Please design the pot that keeps a small motor dry 4 m down in a pool. It is packed with soft wax. Distances are from the outer face of its closed end.

- Motor: 27.4 mm across, its front, with a 0.2 mm sticker on it, resting at 8.3 mm and its rear at 40.3 mm. A central boss, 8 mm across, reaches forward to 7 mm. The 2.31 mm shaft runs out through the closed end. At least 5 mm of wax must surround it there.
- Cap: its flange seats at 50 mm. Its soft plug measures 28.8 mm across from 0.5 to 0.9 mm inside the mouth, and 29.3 mm from 1.4 to 2.2 mm. It must snap in and lift out by thumb.
- Mount: a strap 4.8 mm wide, centred at 22 mm, leaves room for 30.5 mm across.

Thrust is 2.8 N and motor torque at most 25 mN m. We need 30,000 a year.

HDPE takes pool water and is flexible enough to strip off a core, so the snap needs no collapsing core. The cup is moulded with a 0.9 mm wall, a 1 mm floor and 0.55 degrees of draft. It measures 31 mm across at the mouth and 30.5 mm at the strap.

A bead inside the mouth stands 0.3 mm proud and leaves 28.6 mm. The cap's plug is 0.2 mm tight in it and catches behind it. Both flanks slope about 30 degrees, for the mould and for the thumb. The motor still passes with 0.6 mm a side.

Three ribs on the floor stop the motor at 8.3 mm, which leaves 6 mm of wax between boss and floor. They stay about 11 mm from the axis, clear of the seal round the shaft. The bore leaves about 0.5 mm round the motor's front for wax to squeeze up. The shaft's hole is drilled to 2.38 mm, a gap of 0.035 mm a side.

The model, in FreeCAD:

```python
"""Canister. z = 0 is the outer face of the closed end, and the mouth is at z = -50."""

import math
import FreeCAD as App
import Part
from FreeCAD import Vector

CANISTER_D = 31  # at the mouth
CANISTER_L = 50
CANISTER_WALL = 0.9
CANISTER_FLOOR = 1
CANISTER_DRAFT = 0.55
CANISTER_EDGE = 1.2
BEAD = 0.3  # inside the mouth; both its flanks slope 30 degrees, so that it strips off the core and a thumb lifts the cap
BEAD_RAMP, BEAD_LAND = 0.5, 0.4
RIBS, RIB_T, RIB_R = 3, 0.9, 11  # the motor's stop, out at the wall, clear of the shaft's seal: count, thickness, inner radius
CENTRE_HOLE_D = 2.38
WAX_SEAL = 6
MOTOR_BOSS_H = 1.5
STICKER_T = 0.2
MOTOR_FRONT = -CANISTER_FLOOR - WAX_SEAL - MOTOR_BOSS_H


def tan(degrees):
    return math.tan(math.radians(degrees))


def canister_r(z):
    """The canister's outside radius at z."""
    return CANISTER_D / 2 - (CANISTER_L + z) * tan(CANISTER_DRAFT)


def bore_r(depth):
    """The canister's inside radius, so deep in from its mouth."""
    return canister_r(depth - CANISTER_L) - CANISTER_WALL


BEAD_L = 2 * BEAD_RAMP + BEAD_LAND
BEAD_R = bore_r(0) - BEAD
MOTOR_STOP = MOTOR_FRONT + STICKER_T


def rib_outline(z):
    """The outline at z of the rib on +x, which its draft widens towards the closed end."""
    grow = (z - MOTOR_STOP) * tan(CANISTER_DRAFT)
    x0, x1 = RIB_R - grow, CANISTER_D / 2 + grow
    y = RIB_T / 2 + grow
    return Part.makePolygon([Vector(x0, -y, z), Vector(x1, -y, z), Vector(x1, y, z), Vector(x0, y, z), Vector(x0, -y, z)])


def canister_room():
    """The inside of the canister, less its bead and the ribs that stop the motor."""
    bead = [(bore_r(0), 0), (BEAD_R, BEAD_RAMP), (BEAD_R, BEAD_RAMP + BEAD_LAND), (bore_r(BEAD_L), BEAD_L)]
    points = [Vector(0, 0, -CANISTER_L)]
    points += [Vector(r, 0, depth - CANISTER_L) for r, depth in bead]
    points += [Vector(bore_r(CANISTER_L - CANISTER_FLOOR), 0, -CANISTER_FLOOR), Vector(0, 0, -CANISTER_FLOOR)]
    half = Part.Face(Part.makePolygon(points + points[:1]))
    room = half.revolve(Vector(0, 0, 0), Vector(0, 0, 1), 360)
    rim = [e for e in room.Edges if abs(e.CenterOfMass.z + CANISTER_FLOOR) < 0.01]
    room = room.makeFillet(CANISTER_EDGE - CANISTER_WALL / 2, rim)

    rib = Part.makeLoft([rib_outline(MOTOR_STOP), rib_outline(0)], True, True)
    for i in range(RIBS):
        room = room.cut(rib.rotated(Vector(0, 0, 0), Vector(0, 0, 1), 90 + i * 360 / RIBS))
    return room


def canister_moulding():
    cup = Part.makeCone(CANISTER_D / 2, canister_r(0), CANISTER_L, Vector(0, 0, -CANISTER_L))
    rim = [e for e in cup.Edges if abs(e.CenterOfMass.z) < 0.01]
    cup = cup.makeFillet(CANISTER_EDGE, rim)
    return cup.cut(canister_room())


moulding = canister_moulding()
centre_hole = Part.makeCylinder(CENTRE_HOLE_D / 2, CANISTER_L + 1, Vector(0, 0, -CANISTER_L))

result = moulding.cut(centre_hole)
Part.show(result)
```
